- Closes the lower nose of a robotic mower and is the first thing to touch a low obstacle; a wall or a tree meets the shell's lower edge first, 1 mm further forward.
- Datum: x rearward from the drive axle, z from the lawn.
- Shell above: 3.2 mm wall, rounded nose at x -215. Its lower edge is at z 125 in the middle and 122 toward the sides, then falls to z 53 near x -136, where the panel ends. No daylight may show at the seam.
- Four lugs on the shell, 2.4 mm thick, take 3.5 x 9.5 mm screws driven forward. The panel bears on them at z 110: x -195 at y ±50, and x -158 at y ±122.
- Two coils, 47 to 71 mm behind the nose, sense a buried wire; nothing may screen them.
- Lower edge at least 45 mm above the lawn.
- Bumps: 8.3 kg at 0.37 m/s, many times a day, also in frost.
- 60,000 a year.

Each bump brings 0.5 x 8.3 x 0.37² = 0.6 J. That is little, but it comes daily and in the cold, so I want a plastic that bends and recovers. An impact-modified PP does, and it doesn't screen the coils. The wall is 3.5 mm.

The panel follows the curve of the shell, 1 mm inside it in front and up to 5 mm inside it at the sides, and draws in toward its foot, which is 65 mm above the lawn in front and 52 mm at the sides. Along the top the seam is 1.3 mm high at the skin: 0.7 mm, and what the edge's slope for the mould takes off. There a thin lap stands up behind the shell's edge and hides the gap, also when a bump shifts the panel.

Down the sides the panel clears the inner face of the shell by up to 2 mm, and a lap along the top alone would let daylight through there. So the lap runs on down both sides to the panel's end, 3 mm past the shell's edge and 0.5 mm from the shell's inner face. It starts 2 mm ahead of the edge, to hold to the panel's wall. It is 3 mm thick, and thins to 1 mm toward the top, where it stays within the panel's wall so that the mould needs no slides. For the same reason the panel's two upper corners are cut back in the direction in which the mould opens. The seam widens to 2 mm there, with the lap behind it.

Four 8 mm bosses point rearward to the lugs. With the lug's thickness taken off, the screws hold over 7 mm. The bosses run in the direction in which the mould opens, forward, so they need no slides. Staggered rows of shallow dimples cover the front and fade toward the sides.

The model, in FreeCAD:

```python
"""Front panel."""

import math

import FreeCAD as App
import Part
from FreeCAD import Vector

WALL = 3.5
DRAFT = 0.7
SHUT_OFF = 3.5
BOSS = 7.5
PILOT = 2.7
PLAN = [(-215, 0), (-205, 70), (-175, 126), (-134, 168), (-88, 187), (-13, 194), (77, 189), (167, 177), (257, 153), (319, 117), (351, 69), (360, 0)]
BELT_Z, BELT_RISE = 120, 0.1  # the crease round the body
BODY_WALL = 3.2
FOOT_Z = 40
SHOULDER_IN = [(-215, 4), (-143, 6), (-13, 15), (117, 10), (267, 8), (360, 4)]
SHOULDER_Z = [(-215, 150), (-143, 156), (117, 167), (267, 170), (360, 171)]
HUMP_X = -7
HUMP_BLEND = 12
ARCH_Z, ARCH_R = 213, 89  # the shell's shoulder rises in an arch over each drive wheel
HEM = [(-260, 127.5), (-167, 121.5, 24), (-136, 53, 2), (-60, 50, 400), (71, 61, 8), (89, 85, 25), (190, 108, 500), (282, 137, 200), (400, 149)]  # x, z, radius
CHIN = [(-260, 64), (-169, 65, 14), (-153, 52, 5), (-120, 53)]  # the front panel's lower edge
CHIN_IN = [(-215, 11), (-175, 6), (-134, 1)]  # at the foot
SEAM, LAP_HALF, LAP_Z = 0.7, 105, (118.5, 126)
SIDE_LAP = (0.5, 3)  # down the sides: gap to the shell's inner face, and thickness
SIDE_EDGE = [(0, 132), (128, 119.6, 35), (189, 40)]  # y, z, radius; cuts back the panel's upper corners
DIMPLE_PITCH, DIMPLE_ROWS, DIMPLE_Z, DIMPLE_STEP, DIMPLE_COLUMNS = 10.8, 7, 71.5, 7, 15
PANEL_LUGS = [(-195, 50), (-195, -50), (-158, 122), (-158, -122)]  # x of the face that bears, y
PANEL_LUG_Z = 110
FAR = 500


def through(table, x):
    """A smooth curve through the table's points that doesn't overshoot them."""
    rates = [(b[1] - a[1]) / (b[0] - a[0]) for a, b in zip(table, table[1:])]
    slopes = [rates[0], *(2 * p * q / (p + q) if p * q > 0 else 0 for p, q in zip(rates, rates[1:])), rates[-1]]
    x = min(max(x, table[0][0]), table[-1][0])
    k = max(i for i in range(len(rates)) if table[i][0] <= x)
    h = table[k + 1][0] - table[k][0]
    t = (x - table[k][0]) / h
    return (1 + 2 * t) * (1 - t) ** 2 * table[k][1] + t * (1 - t) ** 2 * h * slopes[k] + t * t * (3 - 2 * t) * table[k + 1][1] + t * t * (t - 1) * h * slopes[k + 1]


def higher(a, b):
    """The higher of two surfaces, blended where they cross."""
    return (a + b + math.hypot(a - b, HUMP_BLEND)) / 2


def tan(degrees):
    return math.tan(math.radians(degrees))


def figure(corners, inset=0):
    """A closed wire from its corners (x, y) or (x, y, radius). A convex one can be inset."""
    points, edges, turns = [Vector(*c[:2]) for c in corners], [], []
    for k, (point, corner) in enumerate(zip(points, corners)):
        back, on = (points[k - 1] - point).normalize(), (points[(k + 1) % len(points)] - point).normalize()
        half, radius = back.getAngle(on) / 2, corner[2] - inset if len(corner) > 2 else 0
        middle = (back + on).normalize()
        tip = point + middle * (inset / math.sin(half))
        reach = radius / math.tan(half)
        turns.append((tip + back * reach, tip + middle * (radius / math.sin(half) - radius), tip + on * reach, radius))
    for (start, middle, end, radius), following in zip(turns, turns[1:] + turns[:1]):
        if radius:
            edges.append(Part.Arc(start, middle, end).toShape())
        edges.append(Part.LineSegment(end, following[0]).toShape())
    return Part.Wire(edges)


def both_sides(half):
    return [*half, *((c[0], -c[1], *c[2:]) for c in reversed(half) if c[1])]


def mirrored(shape):
    return shape.mirror(Vector(0, 0, 0), Vector(0, 1, 0))


def peg(d, foot, x0, x1):
    """A round boss or core pin along x, d across at x0 from the foot, that narrows toward x1."""
    height = abs(x1 - x0)
    return Part.makeCone(d / 2, d / 2 - height * tan(DRAFT), height, foot + Vector(x0, 0, 0), Vector(x1 - x0, 0, 0))


def across(wire):
    """A side view (x, z) drawn through the whole width."""
    place = App.Placement(Vector(0, FAR, 0), App.Rotation(Vector(1, 0, 0), 90))
    return Part.Face(wire).transformed(place.toMatrix()).extrude(Vector(0, -2 * FAR, 0))


def ring_wire(ring):
    curve = Part.BSplineCurve()
    curve.interpolate(
        Points=ring,
        Parameters=[float(k) for k in range(len(ring))],
        InitialTangent=Vector(0, ring[1].y, 0),
        FinalTangent=Vector(0, -ring[-2].y, 0),
    )
    return Part.Wire([curve.toShape()])


def band(*rings):
    faces = Part.makeLoft([ring_wire(r) for r in rings], False, len(rings) == 2).Faces
    return [*faces, *(mirrored(f) for f in faces)]


def cap(ring):
    half = ring_wire(ring)
    return Part.Face(Part.Wire([*half.Edges, *mirrored(half).Edges]))


def closed(*faces):
    skin = Part.makeCompound(list(faces))
    skin.sewShape()
    return Part.makeSolid(skin.Shells[0])


# the right half of the plan
plan = Part.BSplineCurve()
plan.interpolate(Points=[Vector(*p) for p in both_sides(PLAN)], PeriodicFlag=True)
plan_edge = plan.toShape(plan.FirstParameter, plan.parameter(Vector(*PLAN[-1])))


def station(share):
    """The point of the plan at this share of the way from nose to tail, and the way inward."""
    if share in (0, 1):
        return Vector(PLAN[-1 if share else 0][0], 0, 0), Vector(1 - 2 * share, 0, 0)
    u = plan_edge.getParameterByLength(share * plan_edge.Length)
    way = plan_edge.tangentAt(u)
    return plan_edge.valueAt(u), Vector(way.y, -way.x, 0)


STATIONS = 44
SHARES = [k / STATIONS for k in range(STATIONS + 1)]


def plan_ring(inset, z):
    """A ring that lies inset(x) inside the plan at the height z(x)."""
    return [p + n * inset(p.x) + Vector(0, 0, z(p.x)) for p, n in map(station, SHARES)]


def belt_z(x):
    return BELT_Z + BELT_RISE * x


def shoulder_z(x):
    return higher(through(SHOULDER_Z, x), ARCH_Z - (x - HUMP_X) ** 2 / (2 * ARCH_R))


def side_in(x, z):
    """How far the body's side lies inside the plan."""
    rise = z - belt_z(x)
    return rise * tan(1.1) if rise < 0 else through(SHOULDER_IN, x) * rise / (shoulder_z(x) - belt_z(x))


def below_hem(drop=0):
    return across(figure([*HEM, (HEM[-1][0], 0), (HEM[0][0], 0)])).translated(Vector(0, 0, -drop))


def nose_in(x, z):
    """How far the front panel lies inside the plan."""
    top = HEM[0][1]
    return 0.6 + max(side_in(x, top), 0) + through(CHIN_IN, x) * ((top - z) / (top - FOOT_Z)) ** 1.2


def nose_rings(depth):
    return [plan_ring(lambda x: nose_in(x, z) + depth, lambda x: z + depth / 10 * way) for z, way in ((FOOT_Z, -1), ((FOOT_Z + HEM[0][1]) / 2, 0), (HEM[0][1], 1))]


def nose_form(depth):
    rings = nose_rings(depth)
    return closed(cap(rings[0]), *band(*rings), cap(rings[2]))


def shell_form(depth):
    """The shell's sides as one solid, depth under their skin."""
    rings = [plan_ring(lambda x: side_in(x, z) + depth, lambda x: z) for z in (FOOT_Z - depth, belt_z(-150), HEM[0][1] + depth)]
    return closed(cap(rings[0]), *band(*rings[:2]), *band(*rings[1:]), cap(rings[2]))


def side_edge():
    """The panel's outline from the front. It widens rearward, so that the edge before the side laps has no undercut."""
    outline = [*SIDE_EDGE, *((-y, *rest) for y, *rest in reversed(SIDE_EDGE) if y)]
    rear, front = -130, PLAN[0][0] - 5
    wide = figure(outline).translated(Vector(0, 0, rear))
    narrow = figure(outline, (rear - front) * tan(DRAFT)).translated(Vector(0, 0, front))
    place = App.Placement(Vector(0, 0, 0), App.Rotation(Vector(1, 1, 1), 120))  # x, y, z to y, z, x
    return Part.makeLoft([wide, narrow], True, True).transformed(place.toMatrix())


def dimples():
    """Staggered rows of shallow dimples that fade toward the sides."""
    balls = []
    for column in range(DIMPLE_COLUMNS + 1):
        point, inward = station(column * DIMPLE_PITCH / plan_edge.Length)
        for row in range((column + 1) % 2, DIMPLE_ROWS, 2):
            z = DIMPLE_Z + row * DIMPLE_STEP
            mouth = 2.3 - 1.4 * column / DIMPLE_COLUMNS - 0.05 * abs(row - 3)
            if column * DIMPLE_PITCH + 2 * row < 167:
                centre = point + inward * (nose_in(point.x, z) - 1.15 * mouth)
                # the axis points down to keep the sphere's seam out of the dimple
                balls += [Part.makeSphere(1.52 * mouth, Vector(centre.x, side * centre.y, z), Vector(0, 0, -1)) for side in ((1, -1) if column else (1,))]
    return balls


def lap_span():
    """The stretch of the front panel's top edge that carries the lap; its ends lean."""
    x0, x1, z = PLAN[0][0] - 5, PLAN[0][0] + 55, LAP_Z[0] - 15
    wide = LAP_HALF + 3.5
    narrow = wide - (x1 - x0) * tan(SHUT_OFF)
    corners = [Vector(x0, -wide, z), Vector(x1, -narrow, z), Vector(x1, narrow, z), Vector(x0, wide, z)]
    return Part.Face(Part.makePolygon(corners + corners[:1])).extrude(Vector(0, 0, 100))


def seam_draft():
    """What the draft takes off the front panel's top edge, before its lap."""
    top = lambda x: HEM[0][1] + (x - HEM[0][0]) * (HEM[1][1] - HEM[0][1]) / (HEM[1][0] - HEM[0][0]) - SEAM
    rings = [plan_ring(lambda x: nose_in(x, HEM[0][1]) + depth, lambda x: top(x) + rise) for depth, rise in ((-1, -0.8), (5, -0.35), (5, 3), (-1, 3))]
    wedge = closed(*(face for k in range(4) for face in band(rings[k - 1], rings[k])))
    return wedge.common(lap_span())


above_chin = across(figure([*CHIN, (CHIN[-1][0], 200), (CHIN[0][0], 200)]))
lap = nose_form(BODY_WALL - 0.25).cut(nose_form(BODY_WALL + 1.4))
lap = lap.common(Part.makeBox(100, 2 * LAP_HALF, LAP_Z[1] - LAP_Z[0], Vector(PLAN[0][0], -LAP_HALF, LAP_Z[0])))
along_hem = below_hem(-3).translated(Vector(2, 0, 0)).cut(below_hem(2).translated(Vector(-1, 0, 0)))  # from 2 mm ahead of the shell's edge to 3 mm past it
behind_shell = shell_form(BODY_WALL + SIDE_LAP[0]).cut(shell_form(BODY_WALL + sum(SIDE_LAP)))
side_lap = behind_shell.common(Part.makeBox(82, 80, 100, Vector(PLAN[0][0], LAP_HALF - 1, FOOT_Z))).common(along_hem).common(above_chin)

panel = nose_form(0).common(below_hem(SEAM).translated(Vector(-0.1, 0, 0))).common(above_chin).common(side_edge())
panel = panel.cut(seam_draft())
panel = panel.fuse(side_lap).fuse(mirrored(side_lap))  # they run on from the lap to the panel's ends
panel = panel.cut(nose_form(WALL))
panel = panel.fuse(lap)  # behind the body's edge
panel = panel.cut(dimples())
# bosses
boss_limit = nose_form(1.5)
for x, y in PANEL_LUGS:
    foot = Vector(x, y, PANEL_LUG_Z)
    panel = panel.fuse(peg(BOSS + 0.5, foot, -25, 0).common(boss_limit))
    panel = panel.cut(peg(PILOT + 0.1, foot, 0.1, -7.8))

result = panel.removeSplitter()
Part.show(result)
```
